Please design the rod that joins an air piston to a magnet head. Let z = 0 be the top of a 16 x 10 mm shim, 0.3 mm thick, on the head. The head has a 10 mm seat, 2.5 mm deep, then M8 x 1 for a further 10.5 mm. The piston's underside lies at z = 9.5 mm. It has a 10 mm bore, 7.1 mm long, sealed with an 8 x 1 O-ring, and is held down by an M5 x 8 screw through a 1.5 mm disc. A loose ring of 17.3 mm bore sits just above z = 9.5, and the rod must lift it on the way up. All moves in a cavity 24.2 mm wide. The magnets pull with 280 N at every release. The rod mustn't draw their field toward the piston. It must be possible to tighten it into the head. Moist, oily air; 1,500 a year.

A mild steel rod would lead the magnets' field up to the piston, so this one is stainless 303, which is non-magnetic and turns easily. It is made from bar in two chuckings.

The body is 20 mm across and 9.5 mm long. Its upper shoulder overlaps the loose ring by about 1 mm a side and lifts it. Below, a 9.95 mm register centres the rod in the head before the M8 x 1 stud takes the load. The weakest section, the 6.5 mm thread relief, sees 280/33 = 8 MPa.

Above, a 9.95 mm pilot fills the piston's bore to 0.1 mm short of its end. It is 7 mm long, plus 0, minus 0.1 mm, so that the disc bears on the piston first and clamps it. At 7.1 mm, flush with the bore's end, the disc would bottom on the rod without surely clamping the piston, and a pilot 0.05 mm too long would leave the piston that much play. The O-ring's groove leaves 8.4 mm at its root, which is 1.7 mm of wall round the M5 thread. That thread is a blind hole, so no air leaks along the screw. A 4 mm cross hole takes a pin to tighten the rod by.

The part in build123d (millimetres):

```python
"""Carrier. The rod between yoke and piston; z = 0 lies on the shim."""

import math
from build123d import *

M5 = (5, 0.8, 4.2)
M8_FINE = (8, 1, 7)
MOUTH = 0.1  # countersink beyond a thread's major diameter, a side
LEAD_IN = 0.3
SEAL_LEAD_IN = 0.5  # length of the 30 degree cone that a seal passes
SEAL_LEAD_R = SEAL_LEAD_IN * math.tan(math.radians(30))
TREAD_H = 0.6
RING_H = 9.3
COLLAR_H = 1.5
FLANGE_H = 10
NECK_H = 6
BLOCK_H = 18.7
FLANGE_Z = RING_H + COLLAR_H
NECK_Z = FLANGE_Z + FLANGE_H
BLOCK_Z = NECK_Z + NECK_H
BARREL_Z = BLOCK_Z + BLOCK_H
FLOOR_T = 0.9
FLOOR_Z = TREAD_H + FLOOR_T
SPIGOT_H = 2.5
STOP_Z = BARREL_Z + SPIGOT_H  # the end of the base's spigot is the piston's hard stop
STATIC_CORD, STATIC_GROOVE_W, STATIC_SQUEEZE = 1, 1.3, 0.2
AIR_GAP = 0.2  # over the floor; the hard stop gives 0.05 at 6 bar, and up to 0.18 when the piston lands with no air under it
SHIM_T = 0.3
MAGNET_H = 18
YOKE_H = 13
MAGNET_Z = FLOOR_Z + AIR_GAP
YOKE_Z = MAGNET_Z + MAGNET_H
CARRIER_Z = YOKE_Z + YOKE_H + SHIM_T
LOWER_LAND, UPPER_LAND = 1.5, 1
SEAL_GROOVE_W = 2.6
BOSS_H = 1
LIP_H = 1
BUMPER_T = 3
SEAT_RING_T = 1.5
TOP_BUMPER_T = 1
HUB_H = SEAT_RING_T + BUMPER_T
HEAD_Z = HUB_H + BOSS_H
HEAD_H = LOWER_LAND + SEAL_GROOVE_W + UPPER_LAND
PISTON_H = HEAD_Z + HEAD_H + TOP_BUMPER_T + LIP_H
PISTON_Z = STOP_Z - HEAD_Z
DISC_T = 1.5
LATCH_H = 4
CARRIER_D = 20
CARRIER_L = PISTON_Z - CARRIER_Z
TOMMY_D, TOMMY_Z = 4, 3.5  # cross hole to tighten it by
PILOT_BORE, PILOT_PLAY = 10, 0.05  # seats in the piston and in the yoke
PILOT_D = PILOT_BORE - PILOT_PLAY
PILOT_L = PISTON_H - LATCH_H - DISC_T  # the piston's bore
PILOT_SHORT = 0.1  # the pilot ends this far inside that bore, so that the disc bears on the piston first
PILOT_ROOT_D = PILOT_BORE - 2 * (STATIC_CORD - STATIC_SQUEEZE)
PILOT_SEAL_Z = 3
PILOT_THREAD, PILOT_DRILL = 8, 9.3
REGISTER_H = 2
STUD_L, RELIEF_D, RELIEF_W, STUD_TIP = 12.5, 6.5, 1.6, 0.7


def tapped_hole(thread, depth, drilled=None):
    """A countersunk tapped hole at each active location, with its tap drill's hole below it."""
    major, _, drill = thread
    CounterSinkHole(major / 2, major / 2 + MOUTH, depth, counter_sink_angle=90)
    if drilled:
        Hole(drill / 2, drilled)


def half_section(points):
    """A closed (radius, z) outline to revolve about z."""
    with BuildSketch(Plane.XZ) as section:
        with BuildLine():
            Polyline(*points, close=True)
        make_face()
    return section.sketch


r, pilot, root, stud, relief = CARRIER_D / 2, PILOT_D / 2, PILOT_ROOT_D / 2, M8_FINE[0] / 2, RELIEF_D / 2
top, groove = CARRIER_L + PILOT_L - PILOT_SHORT, CARRIER_L + PILOT_SEAL_Z - STATIC_GROOVE_W / 2
with BuildPart() as carrier:
    revolve(half_section([
        (0, -STUD_L), (stud - STUD_TIP, -STUD_L), (stud, STUD_TIP - STUD_L), (stud, -REGISTER_H - RELIEF_W), (relief, -REGISTER_H - RELIEF_W), (relief, -REGISTER_H),  # stud
        (pilot - LEAD_IN, -REGISTER_H), (pilot, LEAD_IN - REGISTER_H), (pilot, 0),  # register
        (r - LEAD_IN, 0), (r, LEAD_IN), (r, CARRIER_L - LEAD_IN), (r - LEAD_IN, CARRIER_L),  # body
        (pilot, CARRIER_L), (pilot, groove), (root, groove), (root, groove + STATIC_GROOVE_W), (pilot, groove + STATIC_GROOVE_W),  # pilot with its O-ring groove
        (pilot, top - SEAL_LEAD_IN), (pilot - SEAL_LEAD_R, top), (0, top)]), Axis.Z)
    with Locations((0, 0, top)):
        tapped_hole(M5, PILOT_THREAD, PILOT_DRILL)
    with Locations(Plane.XZ * Pos(0, TOMMY_Z)):
        Hole(TOMMY_D / 2)

result = carrier.part
```
